An outdoor electronics housing breathes through a thin membrane, 70 x 44 x 0.4 mm, self-adhesive round its edge. We need the piece that carries this membrane and shields it from fingers, falling grain and a washing jet.

It goes into an opening of 76 x 50 mm, corners R 3, in a flat plastic lid 2 mm thick. The lid lies level, with its outer face up. The lid is PC-ABS. Measured from the opening's centre, the outer face is free for 50 mm lengthwise and 41 mm crosswise. Nothing may stand below the lid's inner face. The membrane goes on from inside. Sun, rain and dust; no load but a thumb. Two go on each aircraft, 40,000 a year.

I choose the lid's own material, PC-ABS, so the two bond with one adhesive and expand alike. It must be a UV-stabilised grade, as plain PC-ABS turns brittle in the sun. The grille and its roof are two small two-plate mouldings, the grille parted under its face and the roof at the foot of its rim. The model shows them glued together.

The face is a plate 84 x 58 x 2 mm. It overlaps the opening by 4 mm all round, and that border is the glue joint. A spigot 75.6 x 49.6 mm locates it with 0.2 mm of play a side. The spigot is 2 mm deep, so it ends flush with the lid's inner face. Inside it is a 72 x 46 mm pocket, where the membrane sticks to the back of the plate with 1 mm to spare a side.

Eleven slots, 2.8 x 36 mm at 6 mm pitch, give about 11 cm² of opening. They stop fingers and coarse grain. Finer seed that gets in under the roof can still fall through onto the membrane and has to be rinsed out from the side. The bars between slots are 3.2 mm wide. A jet aimed in under the roof's rim can still reach the membrane, so washing has to be tested.

On the level lid each slot is a trough 2 mm deep, with the membrane for its floor and no drain. Open to the rain it would fill, and the housing can't breathe while water stands there. So a closed roof, 96 x 78 x 2 mm, covers the slots and ends 2 mm inside the free area all round. It is glued on six posts, 8 x 2 mm and 5 mm high, that stand on the plate outside the slots and the membrane. A rim 2 mm thick, turned down 3 mm from the roof's edge, keeps out slanting rain and leaves 4 mm above the lid for air. To reach the nearest slot, rain would have to drop only 2 mm in 16.6 mm, which is within 7 degrees of level. Wash water that gets in still has no drain, so the washing test must also show how soon the slots dry.

The membrane's glue sets the slots' length. Slots of 40 mm would give about 12 cm² of opening, but leave the glue too little to hold: 2 mm of plate past their ends, and 1 mm if the membrane goes on off centre. At 36 mm it has 4 and 3 mm.

CAD program (build123d, mm):

```python
"""Vent grille."""

import math
from build123d import *

CUT = Mode.SUBTRACT
DRAFT = 1
RIB_DRAFT = 0.5


def sin(a):
    return math.sin(math.radians(a))


def tan(a):
    return math.tan(math.radians(a))


def box(u0, u1, v0, v1, radius=0):
    return [(u0, v0, radius), (u1, v0, radius), (u1, v1, radius), (u0, v1, radius)]


COVER_T = 2
VENT = (42, 29)


def anticlockwise(corners):
    return corners if sum(a[0] * b[1] - a[1] * b[0] for a, b in zip(corners, corners[1:] + corners[:1])) > 0 else corners[::-1]


def outline(corners, on=Plane.XY):
    """A sketch through corners (u, v) or (u, v, radius)."""
    corners, ends, edges = anticlockwise(corners), [], []
    points = [Vector(*c[:2]) for c in corners]
    for before, corner, after, c in zip(points[-1:] + points[:-1], points, points[1:] + points[:1], corners):
        back, ahead, radius = (before - corner).normalized(), (after - corner).normalized(), c[2] if len(c) > 2 else 0
        half = back.get_angle(ahead) / 2
        ends.append([corner + leg * (radius / tan(half)) for leg in (back, ahead)])
        if radius:
            edges.append(Edge.make_three_point_arc(ends[-1][0], corner + (back + ahead).normalized() * (radius / sin(half) - radius), ends[-1][1]))
    edges += [Edge.make_line(a[1], b[0]) for a, b in zip(ends, ends[1:] + ends[:1])]
    return on * Face(Wire(edges))


def inset(corners, by):
    """The outline moved inward; its radii follow."""
    corners, moved = anticlockwise(corners), []
    for a, b, c in zip(corners[-1:] + corners[:-1], corners, corners[1:] + corners[:1]):
        into, away = Vector(b[0] - a[0], b[1] - a[1]).normalized(), Vector(c[0] - b[0], c[1] - b[1]).normalized()
        step = Vector(-into.Y - away.Y, into.X + away.X) * (by / (1 + into.dot(away)))
        radius = max(b[2] - math.copysign(1, into.cross(away).Z) * by, min(b[2], 0.4)) if len(b) > 2 and b[2] else 0
        moved.append((b[0] + step.X, b[1] + step.Y, radius))
    return moved


def pad(corners, z0, z1, draft=DRAFT, on=Plane.XY, mode=Mode.ADD):
    """An extrusion that narrows from z0 toward z1."""
    foot = outline(corners, on.offset(z0))
    if draft:
        return loft([foot, outline(inset(corners, abs(z1 - z0) * tan(draft)), on.offset(z1))], ruled=True, mode=mode)
    return extrude(foot, abs(z1 - z0), dir=(on.z_dir * (z1 - z0)).normalized(), mode=mode)


def ribs(lines, thick, z0, z1, draft=RIB_DRAFT, mode=Mode.ADD):
    """Straight ribs between pairs of points, with softened ends."""
    made = []
    for a, b in lines:
        run = Vector(b) - Vector(a)
        made.append(pad(box(0, run.length, -thick / 2, thick / 2, 0.45 * thick), z0, z1, draft, Plane(a, run, (0, 0, 1)), Mode.PRIVATE))
    add(made, mode=mode)


length, width = VENT
with BuildPart() as grille:
    pad(box(-length, length, -width, width, 6), 0, 2, 2)
    pad(box(4.2 - length, length - 4.2, 4.2 - width, width - 4.2, 3), 0, -COVER_T)
    pad(box(6 - length, length - 6, 6 - width, width - 6, 1.5), -COVER_T, 0, mode=CUT)
    ribs([((x, 11 - width), (x, width - 11)) for x in range(-30, 31, 6)], 2.8, 2, 0, DRAFT, CUT)  # their ends leave 4 mm for the membrane's glue
    roof = box(-length - 6, length + 6, -width - 10, width + 10, 10)  # keeps rain out of the slots; moulded apart and glued on the posts at z = 7
    pad(roof, 4, 9)
    pad(inset(roof, 2), 4, 7, mode=CUT)
    ribs([((x - 4, y), (x + 4, y)) for x in (-30, 0, 30) for y in (3.5 - width, width - 3.5)], 2, 1, 8)  # posts, outside the membrane

result = grille.part
```
